Three parallel rods of a guided air cylinder end in one part, to which the customer's tool is bolted. With the middle rod as datum, the guide rods lie 50 mm to each side. Each rod has a shoulder, a pilot 13.98 mm across and 4 mm long, and an M10 thread for a flanged bolt, 20 mm long, whose head is 21.9 mm across and 5.5 mm high. Tools need four M10 threads on 120 x 40 mm, centred on the middle rod, and a flat face with nothing standing out. The middle rod pushes with up to 1,963 N, and a tool may hang 490 N across the travel. There is room for 155 x 65 mm. We need 3,000 a year.

The push arrives in the middle and leaves at threads 120 mm apart, so stiffness decides. A plain steel plate of 56 x 10 mm bends by 1,963 x 120³ / (48 x 206,000 x 4,667) = 0.07 mm; aluminium would bend three times as much. C45 also gives the tool screws 9.4 mm of strong thread.

The plate is 138 x 56 mm, which leaves 8 mm or more from the thread centres to the edges. It is plasma-cut, milled from both sides, ground on the tool face and blackened.

Each rod gets a 14 mm bore for its pilot and a 23 mm counterbore, 5.7 mm deep, that sinks the bolt head 0.2 mm below the face. The 4.3 mm web left between them is longer than the 4 mm pilot, so the bolt clamps the web against the rod's shoulder and not the pilot's end. A small chamfer leads each pilot in.

CAD program (OpenSCAD, mm):

```openscad
// Tool plate. z = 0 bears on the rods' shoulders; the tool face is on top.

$fn = 96;
eps = 0.01;

M10_D = 10;
M10_MOUTH = 10.6;
EDGE = 0.3;  // edge break and small lead-in
LEAD_IN = 0.5;
GUIDE_X = 50;
PILOT_D = 14;
PLATE_W = 138;
PLATE_H = 56;
PLATE_T = 10;
PLATE_R = 1;
PLATE_CHAMFER = 0.5;
TOOL_THREAD_PITCH = [120, 40];
SINK_D = 23;
SINK_DEPTH = 5.7;

// The room of a through hole that runs down from z = 0, from [diameter, depth] steps.
module stepped_hole(steps) {
    last = steps[len(steps) - 1];
    rotate_extrude()
        polygon([
            [0, eps],
            [steps[0][0] / 2, eps],
            for (s = steps) [s[0] / 2, -s[1]],
            [last[0] / 2, -last[1] - eps],
            [0, -last[1] - eps]
        ]);
}

module tool_thread() {
    sink = (M10_MOUTH - M10_D) / 2;
    stepped_hole([[M10_MOUTH, 0], [M10_D, sink], [M10_D, PLATE_T - sink], [M10_MOUTH, PLATE_T]]);
}

module rod_seat() {
    stepped_hole([[SINK_D + 2 * EDGE, 0], [SINK_D, EDGE], [SINK_D, SINK_DEPTH],
                  [PILOT_D, SINK_DEPTH], [PILOT_D, PLATE_T - LEAD_IN], [PILOT_D + 2 * LEAD_IN, PLATE_T]]);
}

module blank() {
    hull()
        for (x = [-1, 1], y = [-1, 1])
            translate([x * (PLATE_W / 2 - PLATE_R), y * (PLATE_H / 2 - PLATE_R), 0]) {
                cylinder(r = PLATE_R - PLATE_CHAMFER, h = PLATE_T);
                translate([0, 0, PLATE_CHAMFER])
                    cylinder(r = PLATE_R, h = PLATE_T - 2 * PLATE_CHAMFER);
            }
}

difference() {
    blank();

    // Tool face: four M10 on 120 x 40
    for (x = [-1, 1], y = [-1, 1])
        translate([x * TOOL_THREAD_PITCH[0] / 2, y * TOOL_THREAD_PITCH[1] / 2, PLATE_T])
            tool_thread();

    for (i = [-1, 0, 1])
        translate([i * GUIDE_X, 0, PLATE_T])
            rod_seat();
}
```
